- Divides two stages of a stacked air actuator: pilot air at 0.7 MPa above, room air below.
- Datum: its underside, which rests on a step or on the piece beneath. The stages repeat every 8.3 mm, and the pieces stand on each other in a 34.9 mm bore.
- Piston below: top at -1.1, rising 0.8. Its 6.9 mm hub passes through with a 4.5 x 1.5 O-ring at 1.8, for a 7.0 bore, and enters from below.
- Piston above: 32.85 across, underside at 3.7, with a 30 x 1.5 O-ring at 5.45 that needs a 33 mm bore. It enters from above.
- The room below must breathe through a 1.5 mm hole in the housing at height 1.5, whichever way the piece is turned.
- 6,000 a year.

Since the piston above needs a bore anyway, the partition is a cup: its floor parts the stages and its wall is that bore. It is turned from 6061-T6, its notches are milled, and it is hard anodised for the O-rings.

The outside is 34.7 mm, 0.2 mm less than the housing, so it drops in. That leaves a wall of 0.85 mm, where 0.7 MPa makes 0.7 x 16.5/0.85 = 14 MPa. The floor is 3.2 mm thick, which gives the hub's O-ring a land to slide on and leaves 0.5 mm under the piston above.

Two notches in the lower edge lead from the room below to a groove round the outside, 1 to 2 mm up. The groove meets the housing's hole at any angle.

The hub's bore is coned at the bottom and the piston's at the top, the sides where their O-rings enter.

The part in CadQuery (millimetres):

```python
"""Partition. A cup: its floor parts two stages, and its wall is the bore of the piston above."""

from math import radians, tan
import cadquery as cq

BORE = 33
HUB_D = 7
PISTON_T = 3.5
UNDER, OVER = 0.5, 1.1  # room below and above a piston, valve shut
CUP_D = 34.7
CUP_FLOOR = 3.2
BREATHER_D, BREATHER_UP, BREATHER_W, NOTCH_W, NOTCH_IN = 33.7, 1, 1, 3, 2.5  # groove and notches that vent the room under a cup
LEAD_IN, LEAD_ANGLE, HUB_LEAD, HUB_ANGLE = 0.9, 20, 0.7, 30  # each bore's mouth is wider than its O-ring
BORE_MOUTH, HUB_MOUTH = BORE + 2 * LEAD_IN * tan(radians(LEAD_ANGLE)), HUB_D + 2 * HUB_LEAD * tan(radians(HUB_ANGLE))
STAGE = UNDER + PISTON_T + OVER + CUP_FLOOR


def section(*corners):
    """Half section of a turned shape, from (diameter, height) corners."""
    return cq.Workplane("XZ").polyline([(d / 2, z) for d, z in corners]).close()


cup = section(
    (HUB_MOUTH, 0), (CUP_D, 0),
    (CUP_D, BREATHER_UP), (BREATHER_D, BREATHER_UP),
    (BREATHER_D, BREATHER_UP + BREATHER_W), (CUP_D, BREATHER_UP + BREATHER_W),
    (CUP_D, STAGE), (BORE_MOUTH, STAGE),
    (BORE, STAGE - LEAD_IN), (BORE, CUP_FLOOR),
    (HUB_D, CUP_FLOOR), (HUB_D, HUB_LEAD),
).revolve(360, (0, 0, 0), (0, 1, 0))

notches = (
    cq.Workplane("XY")
    .pushPoints([(CUP_D / 2, 0), (-CUP_D / 2, 0)])
    .slot2D(2 * NOTCH_IN, NOTCH_W)
    .extrude(BREATHER_UP + BREATHER_W / 2)
)

result = cup.cut(notches)
```
